The upright of a robot's mast is a stainless square tube, 40 × 40 × 2 mm, with 4 mm outer corners. A whip antenna stands on its top.

- The part closes the tube's upper end and carries the antenna.
- The antenna weighs 70 g and is 178 mm tall. It has a foot 22 mm across and an M10 stud 8 mm long.
- Its cable leaves from the stud's lower end and runs down inside the tube.
- Nothing may stand out beyond the tube's sides.
- The antenna can be replaced without tools on the inside.
- The mast stands in rain and is rinsed. Six are needed a year.

The antenna must screw in from above, so the cap itself holds the thread. I cut a 40 mm square with 4 mm corners by laser from 10 mm stainless 304. It matches the tube's outline and welds to it without a change of metal.

A plate as thin as the tube's 2 mm wall would give an M10 stud little more than one turn. Ten millimetres takes the whole 8 mm stud and lets the antenna's foot seat before the stud reaches the lower face. The hole goes right through, so the cable can leave the stud and run down the tube.

The hole is drilled and tapped in a jig after welding, which keeps heat and spatter away from the thread. Tumbling breaks the edges.

The model, in CadQuery:

```python
"""Mast cap."""

import cadquery as cq

MAST_TUBE = 40
MAST_CAP_T = 10

result = (
    cq.Workplane("XY")
    .rect(MAST_TUBE, MAST_TUBE)
    .extrude(MAST_CAP_T)
    .edges("|Z")
    .fillet(4)
    .faces(">Z")
    .workplane()
    .hole(10)
)
```
